Please design the load-carrying body of a fixed equipment shelf for one unit of a 19-inch rack. It bolts to the two front posts and has no support behind.

Datum: the unit's centre line, its lower edge and the posts' front face. M6 screws sit 232.55 either side, at heights 6.35 and 38.1. The posts leave 225 clear each side. Room is 241.3 each side in front of the posts, 44.45 high and 300 deep.

It carries 10 kg. The worst case is a box 200 wide and 150 deep at the very back, with no lasting bend. Kit 380 wide, 220 deep and 30 high must fit within the unit, stay put sideways, take ties and 20 x 2 strap, and get air through at least a tenth of the surface below it. Indoors, light grey RAL 7035, under 1.8 kg. We need 4,000 a year, in lots of hundreds, at low cost.

Everything hangs from the front, so the shape follows the moment. One blank of 1.5 mm S355MC, the cold-forming grade, which takes the folds' 1.5 inside radius, is turret punched, folded and powder coated; at this volume a large blanking die is hard to repay, and a single piece needs no joining.

The side walls fold up, 33.4 above the deck at the ears and 18.5 at the tail, where little moment is left. They also keep kit from sliding off. The lower screws pull below the deck, so each ear's fold runs to its foot, with a flange reaching 6 mm back. The relief behind it ends round, because stress peaks there.

Two down-turned lips and a 3 mm deep bead stiffen the deck across its 440 mm span. The rear lip stops 2.5 short of the ears' lower edge to leave room for sag.

Slots of 10 x 7 in the ears forgive post spacing. Twenty-six vents open 14% of the deck. Wall slits of 26 x 3 take the strap, and 6 mm holes take ties.

CAD program (CadQuery, mm):

```python
"""Shelf.

x = 0 is the unit's centre line. y runs back from the ears' front face, 1.5 in front of the posts' face.
z runs up from the ears' lower edge, 0.275 above the unit's when the ears sit centred in it.
"""

from math import copysign, radians, tan
import cadquery as cq

T = 1.5
BEND_R = 1.5  # inside radius
FOLD = BEND_R + T
RELIEF = 1  # how far a relief reaches past a fold
CORNER_R = 3
PANEL_W, PANEL_H = 482.2, 43.9
RACK_X, RACK_Z = 465, 31.8
EAR_SLOT_L, EAR_SLOT_W = 10, 7
EAR_RETURN = 6
BODY_W, DEPTH = 443.4, 253.9  # passes the 450 between the rack's posts
DECK_Z = 10.5  # top of the deck
LIP_L = 414
REAR_LIP_Z = 2.5
LIP_HOLE_D, LIP_HOLE_X = 4.5, 188
WALL_END = DEPTH - T
TAIL_Y, TAIL_Z, SLOPE = 189, 29, 25
WALL_HOLE_D, WALL_HOLE_Z, FRONT_HOLE_Y = 6, 22, 21
TAIL_HOLES, TAIL_HOLE_Y, TAIL_HOLE_PITCH = 4, 198, 15
SLIT_L, SLIT_W, SLIT_Y, SLIT_Z = 26, 3, 72, 25
VENT_W, VENT_LONG, VENT_SHORT = 10, 103, 44
VENT_PAIRS, VENT_PITCH, VENT_Y = 9, 42, 103
BEAD_L, BEAD_W, BEAD_Y = 381, 15, 24
BEAD_H, BEAD_R = 3, 2  # depth and inside radius, which stretch the steel by an eighth
WALL_FOOT = DECK_Z + BEND_R  # where the wall's fold ends
RELIEF_W = SLIT_W  # one punch cuts slits and reliefs
NOTCH_Y = EAR_RETURN + RELIEF_W
RELIEF_X, RELIEF_Y, RELIEF_Z = (LIP_L + RELIEF_W) / 2, NOTCH_Y - RELIEF_W / 2, WALL_FOOT + RELIEF
LIP_HOLE_Z = (DECK_Z - FOLD) / 2  # middle of the lip's flat
SLOPE_Y = TAIL_Y - (PANEL_H - TAIL_Z) / tan(radians(SLOPE))
WALL_HOLES_Y = [FRONT_HOLE_Y] + [TAIL_HOLE_Y + i * TAIL_HOLE_PITCH for i in range(TAIL_HOLES)]


def folded(workplane, root, corner, end):
    """The section of the sheet, from x = root to its outer corner, then folded to y = end."""
    x, y = corner
    sx, sy = copysign(1, x - root), copysign(1, end - y)
    return (
        workplane.moveTo(root, y)
        .lineTo(x - sx * FOLD, y)
        .tangentArcPoint((sx * FOLD, sy * FOLD))
        .lineTo(x, end)
        .lineTo(x - sx * T, end)
        .lineTo(x - sx * T, y + sy * FOLD)
        .tangentArcPoint((-sx * BEND_R, -sy * BEND_R))
        .lineTo(root, y + sy * T)
        .close()
    )


# Right half of the deck, with its wall
shelf = folded(
    cq.Workplane("XZ", origin=(0, EAR_RETURN, 0)), 0, (BODY_W / 2, DECK_Z - T), PANEL_H
).extrude(-(WALL_END - EAR_RETURN))
wall_cuts = (
    cq.Workplane("YZ")
    .polyline([(SLOPE_Y, PANEL_H), (TAIL_Y, TAIL_Z), (DEPTH, TAIL_Z), (DEPTH, PANEL_H)])
    .close()
    .pushPoints([(y, WALL_HOLE_Z) for y in WALL_HOLES_Y])
    .circle(WALL_HOLE_D / 2)
    .moveTo(SLIT_Y, SLIT_Z)
    .slot2D(SLIT_L, SLIT_W)
    .extrude(BODY_W)
)
shelf = shelf.cut(wall_cuts).edges("|X").edges(">Y").edges(">Z").fillet(CORNER_R)

# Ear, folded over its whole height
ear = (
    folded(cq.Workplane("XY"), PANEL_W / 2, (BODY_W / 2 - T, 0), EAR_RETURN)
    .extrude(PANEL_H)
    .edges("|Y and >X")
    .fillet(CORNER_R)
)
ear_slots = (
    cq.Workplane("XZ", origin=(RACK_X / 2, 0, PANEL_H / 2))
    .rarray(1, RACK_Z, 1, 2)
    .slot2D(EAR_SLOT_L, EAR_SLOT_W)
    .extrude(-T)
)
shelf = shelf.union(ear.cut(ear_slots))

# Front and rear lips
shelf = shelf.cut(
    cq.Workplane("XY").box(LIP_L / 2, FOLD, DECK_Z, centered=False).translate((0, DEPTH - FOLD, 0))
)
for root, y, z in (NOTCH_Y, 0, 0), (DEPTH - FOLD - RELIEF, DEPTH, REAR_LIP_Z):
    shelf = shelf.union(folded(cq.Workplane("YZ"), root, (y, DECK_Z), z).extrude(LIP_L / 2))
shelf = shelf.cut(
    cq.Workplane("XZ").moveTo(LIP_HOLE_X, LIP_HOLE_Z).circle(LIP_HOLE_D / 2).extrude(-T)
)

# Reliefs at the lips' ends; the front one runs on behind the ear's flange and ends round in the wall
for y, reach in (0, NOTCH_Y), (DEPTH, FOLD + RELIEF):
    shelf = shelf.cut(
        cq.Workplane("XY").moveTo(RELIEF_X, y).slot2D(2 * reach, RELIEF_W, 90).extrude(DECK_Z)
    )
shelf = shelf.cut(
    cq.Workplane("YZ", origin=(RELIEF_X, 0, 0))
    .moveTo(RELIEF_Y, 0)
    .slot2D(2 * RELIEF_Z, RELIEF_W, 90)
    .extrude(BODY_W)
)

# Bead, set into the deck: half its section makes the straight run and the round end
run, rim = (BEAD_L - BEAD_W) / 2, BEAD_W / 2 + BEAD_R
deck_z = DECK_Z - T / 2  # middle of the sheet
shelf = shelf.cut(
    cq.Workplane("XY").moveTo(0, BEAD_Y).slot2D(2 * (run + rim), 2 * rim).extrude(DECK_Z)
)
mitre = T / 2 * tan(radians(45 / 2))  # the bead's sides slope at 45 degrees
points = [
    (0, -BEAD_H - T / 2),
    (BEAD_W / 2 - BEAD_H + mitre, -BEAD_H - T / 2),
    (BEAD_W / 2 + mitre, -T / 2),
    (rim, -T / 2),
    (rim, T / 2),
    (BEAD_W / 2 - mitre, T / 2),
    (BEAD_W / 2 - BEAD_H - mitre, -BEAD_H + T / 2),
    (0, -BEAD_H + T / 2),
]
section = cq.Sketch().polygon(points + points[:1])
for i, radius in (1, BEAD_R + T), (2, BEAD_R), (5, BEAD_R + T), (6, BEAD_R):
    corner = cq.selectors.NearestToPointSelector((*points[i], 0))
    section = section.reset().vertices(corner).fillet(radius)
section = section.reset()
bead_run = (
    cq.Workplane("YZ", origin=(0, BEAD_Y, deck_z))
    .placeSketch(section)
    .extrude(run)
    .mirror("XZ", (0, BEAD_Y, 0), union=True)
)
bead_end = (
    cq.Workplane("YZ", origin=(run, BEAD_Y, deck_z))
    .placeSketch(section)
    .revolve(180, (0, 0, 0), (0, -1, 0))
)
shelf = shelf.union(bead_run).union(bead_end).mirror("YZ", union=True)

# Vents
vents = (
    cq.Workplane("XY", origin=(0, VENT_Y, 0))
    .rarray(VENT_PITCH, VENT_LONG - VENT_SHORT, VENT_PAIRS, 2)
    .slot2D(VENT_SHORT, VENT_W, 90)
    .rarray(VENT_PITCH, 1, VENT_PAIRS - 1, 1)
    .slot2D(VENT_LONG, VENT_W, 90)
    .extrude(DECK_Z)
)
result = shelf.cut(vents)
```
